A mobile pallet wrapper is lifted from behind by a fork truck, and this part frames one tine's way in and takes the lift. It stands on the chassis floor plate, against the inner face of a side plate. Measured from that face and the floor plate's top, the tine's centre is 84 mm in, and the tine is up to 125 mm wide and 50 mm high. An 8 mm skid plate butts against the part's rear face, centred 164 mm in and reaching 68 mm up. At worst the part carries half of the 337 kg machine, 1.7 kN upward from the tine. It is used indoors, and 600 are needed a year.

The part is a bridge over the tine, so I cut it as a flat arch from 8 mm S235 plate and weld it in; the laser needs no tooling. The opening is 140 × 60 mm, which leaves room to steer the tine in, and it is open at the bottom because the floor plate closes it.

The bar over the opening is 16 mm high. With 1.7 kN spread over a 125 mm tine in a 140 mm span, the moment is 1,700 × (140/4 − 125/8) = 33 N m, and the stress about 97 N/mm². The legs are 14 mm wide. The outer one lies on the side plate, and the overall width of 168 mm puts the inner one behind the full thickness of the skid. Radii of 5 mm ease the opening's upper corners.

CAD program (CadQuery, mm):

```python
"""Fork frame. x runs rearward from its front face, y across from the tine's centre and z up from the ground; the floor plate's top is at z = 27."""

import cadquery as cq

PLATE = 8
HEAVY = 10
FLOOR_Z = 17
FLOOR_TOP = FLOOR_Z + HEAVY
SIDE_Y = 284
FORK_Y, FORK_W, FORK_H = 200, 140, 60

fork_opening = (
    cq.Workplane("XY", origin=(0, 0, FLOOR_TOP))
    .box(PLATE, FORK_W, FORK_H, centered=(False, True, False))
    .edges("|X and >Z")
    .fillet(5)
)

frame = (
    cq.Workplane("XY", origin=(0, 0, FLOOR_TOP))
    .box(PLATE, 2 * (SIDE_Y - FORK_Y), FORK_H + 16, centered=(False, True, False))
    .cut(fork_opening)
)

result = frame
```
